This part joins a robot's drive wheel to its gearhead shaft. All distances run outward from the gearhead's mounting face.

The shaft is 14 mm in diameter and ends at 35 mm, with an M5 thread in its end. It has a 17 mm shoulder at 5 mm and a 5 mm wide key, 25 mm long with round ends, whose top is 9 mm from the axis. A 20 mm washer under the end screw is available. The wheel's web is 6 mm thick, with its inner face at 32 mm, a 24 mm centre bore and four 4.5 mm holes on a 34 mm circle for M4 x 12 screws. Keep clear of four gearhead screw heads, 8.5 mm across on a 52 mm circle, which reach out to 25 mm.

It passes 3 N m at peak in both directions and carries 113 N of wheel load, up to 290 N on a ramp's crest. The wheel must come off without disturbing the shaft joint. Yearly need: 240.

Everything here is round and must run true, so it is turned from C45 bar, with a broached keyway, and blackened.

A 24 mm boss runs from the shaft's shoulder at 5 mm out to the flange. The far end is at 36 mm, 1 mm past the shaft, so the washer clamps the flange against the shoulder and not against the shaft's own end.

The keyway is 5 mm wide and reaches 9.3 mm from the axis, 0.3 over the key. At 3 N m the key's flank carries 3,000 / 7 = 430 N, about 11 MPa over 20 x 2 mm.

The flange is 44 mm across and starts at 26 mm, 1 mm clear of the gearhead's screw heads. Its 6 mm thickness brings its face to 32 and gives the M4 screws 6 mm of thread. A 23.96 mm spigot, 4 mm long, centres the wheel, so the screws only clamp and drive it. They come out from outside and leave the shaft joint alone.

The part in build123d (millimetres):

```python
"""Wheel flange. Keyed on the gearhead's shaft and drawn against its shoulder; the gearhead's own two ball bearings carry the wheel."""

import math
from build123d import *

def polar(radius, angle):
    return radius * math.cos(math.radians(angle)), radius * math.sin(math.radians(angle))


def circle_of(radius, count, first=45):
    return [polar(radius, first + 360 * k / count) for k in range(count)]


SHOULDER_AT = 5
SHAFT_D = 14
KEY_W = 5
KEYWAY_TO = 9.3
FLANGE_D, FLANGE_AT, FLANGE_T, SPIGOT_D, SPIGOT_L, SPIGOT_PLAY = 44, 26, 6, 24, 4, 0.04
HUB_HOLES = circle_of(17, 4)
FLANGE_END = FLANGE_AT + FLANGE_T + SPIGOT_L


def turned(*profile):
    """A solid of revolution about z from (diameter, z) corners."""
    with BuildPart() as part:
        with BuildSketch(Plane.XZ):
            with BuildLine():
                Polyline([(d / 2, z) for d, z in profile], close=True)
            make_face()
        revolve()
    return part.part


face, end, spigot = FLANGE_AT + FLANGE_T, FLANGE_END, SPIGOT_D - SPIGOT_PLAY
with BuildPart() as part:
    add(turned((SHAFT_D, SHOULDER_AT + 0.5), (SHAFT_D + 1, SHOULDER_AT), (SPIGOT_D - 1, SHOULDER_AT), (SPIGOT_D, SHOULDER_AT + 0.5), (SPIGOT_D, FLANGE_AT),
               (FLANGE_D, FLANGE_AT), (FLANGE_D, face), (spigot, face), (spigot, end - 0.5), (spigot - 1, end), (SHAFT_D, end)))
    with BuildSketch():
        Rectangle(KEYWAY_TO, KEY_W, align=(Align.MIN, Align.CENTER))
        with Locations(HUB_HOLES):
            Circle(2)
    extrude(amount=end, mode=Mode.SUBTRACT)

result = part.part
```
